- Job: the clear outer face of a toy's lit top, pressed by children. It holds the light parts together and keeps the whole top captive in the case.
- Datum: underside of the case's rim, centre of the top. Sizes in mm, up is plus.
- Case opening: 52.9 square, corner radius 7.95; the rim is about 3 thick.
- Case ribs: two on each side, 17 from its middle, 1.2 wide, under the rim from 26.6 outward. They stop twisting.
- Diffuser plate: 48.7 square, its top at +3.9.
- Light grid below: underside at -2.4. An ear at the middle of each side has a slot 6.3 wide, from 24.1 to 26.1 out.
- Motion: dips 1, rocks 2 degrees; an edge goes down 1.9.
- Load: 50 N on a fingertip; a spring lifts with about 1 N.
- Number: 30,000 a year.

It has to be clear, tough and springy at once. I take clear polycarbonate, injection moulded, with a 1.5 mm roof and 1.4 mm walls. The roof lies on the diffuser, so a 50 N fingertip pushes on a backed plate.

At 52 mm square it leaves 0.45 mm to the opening. It stands about 2 mm above the rim, so an edge pressed fully down still doesn't sink below it.

Eight flanges, 1.2 mm thick, reach 0.85 mm under the rim and hold the top in. Each ends 0.2 mm from a case rib, which stops twisting.

Four hooks snap through the grid's ears. A hook cut only from the short skirt would be too stiff, so slits 3.6 mm high run up beside it and give it 5.1 mm to bend. Strain is then 1.5 x 1.05 x 0.35 / 5.1² = 2.1%, which polycarbonate takes. The slits' sides lean 3 degrees where the mould's halves shut on each other.

The model, in build123d:

```python
"""Top cap. z = 0 is the table under the toy; the brief's datum, the underside of the rim, lies at z = 60."""

from functools import cache
from math import radians, tan
from build123d import *

HEIGHT = 65.4
DRAFT = 1
RIB = 1.2
SHUT_OFF = 3  # lean of the faces on which the halves of a mould slide shut
CAP = 52
CAP_CORNER = 7.5
CAP_EDGE = 1.2
CAP_WALL = 1.4
CAP_ROOF = 1.5
LEDGE = 60  # underside of the rim
FLANGE_T = 1.2
FLANGE_OUT = 27.3
FLANGE_FROM = 7
FLANGE_RIB_AT = 17
CAP_FOOT = LEDGE - FLANGE_T
HOOK_W = 6  # at its root
HOOK_T = 1.05
HOOK_SLIT = (1.4, 3.6)  # width at its foot, and height
HOOK_WAIST = HOOK_W - 2 * HOOK_SLIT[1] * tan(radians(SHUT_OFF))  # at the foot of the cap
HOOK_BARB = 0.45
HOOK_NOSE = 1.7
GRID_FOOT = 57.6
HOOK_CATCH = GRID_FOOT - 0.3  # latches with cap, diffuser and grid all at their limits


def level(z):
    return Plane.XY.offset(z)


@cache
def cap_room():
    """The hollow of the cap, and the slits and reliefs that let its hooks bend."""
    with BuildPart() as room:
        with BuildSketch(level(CAP_FOOT)):
            RectangleRounded(CAP - 2 * CAP_WALL, CAP - 2 * CAP_WALL, CAP_CORNER - CAP_WALL)
        extrude(amount=HEIGHT - CAP_ROOF - CAP_FOOT, taper=DRAFT)
        fillet(room.edges().group_by(Axis.Z)[-1], 0.4)
        with BuildSketch(level(CAP_FOOT)):
            with PolarLocations(CAP / 2 - CAP_WALL / 2, 4):
                with GridLocations(0, HOOK_WAIST + HOOK_SLIT[0], 1, 2):
                    Rectangle(CAP_WALL + 1, HOOK_SLIT[0])
        extrude(amount=HOOK_SLIT[1], taper=SHUT_OFF)
        with BuildSketch(level(CAP_FOOT)):
            with PolarLocations(CAP / 2 - HOOK_T - 0.5, 4):
                Rectangle(1, HOOK_W + HOOK_SLIT[0])
        extrude(amount=HOOK_SLIT[1], taper=DRAFT)
    return room.part


@cache
def make_top_cap():
    face, back, tip = CAP / 2, CAP / 2 - HOOK_T, HOOK_CATCH - HOOK_NOSE
    flange = FLANGE_RIB_AT - RIB / 2 - 0.2 - FLANGE_FROM
    with BuildPart() as hook:
        with BuildSketch(Plane.XZ):
            Polygon((back, CAP_FOOT), (back + 0.05, tip), (face - 0.2, tip), (face + HOOK_BARB, HOOK_CATCH - 0.4),
                    (face + HOOK_BARB, HOOK_CATCH), (face, HOOK_CATCH), (face, CAP_FOOT), align=None)
        extrude(amount=HOOK_WAIST / 2, both=True)
        draft(hook.faces().filter_by(Axis.Y), level(CAP_FOOT), -SHUT_OFF)
    with BuildPart() as cap:
        with BuildSketch(level(CAP_FOOT)):
            RectangleRounded(CAP, CAP, CAP_CORNER)
        extrude(amount=HEIGHT - CAP_FOOT, taper=DRAFT)
        fillet(cap.edges().group_by(Axis.Z)[-1], CAP_EDGE)
        # Flanges under the rim
        with BuildSketch(level(CAP_FOOT)):
            with PolarLocations(FLANGE_OUT - 1, 4):
                with GridLocations(0, 2 * FLANGE_FROM + flange, 1, 2):
                    RectangleRounded(2, flange, 0.4)
        extrude(amount=FLANGE_T)
        add(cap_room(), mode=Mode.SUBTRACT)
        # Hooks that snap through the ears of the light grid
        with PolarLocations(0, 4):
            add(hook.part)
    return cap.part


result = make_top_cap()
```
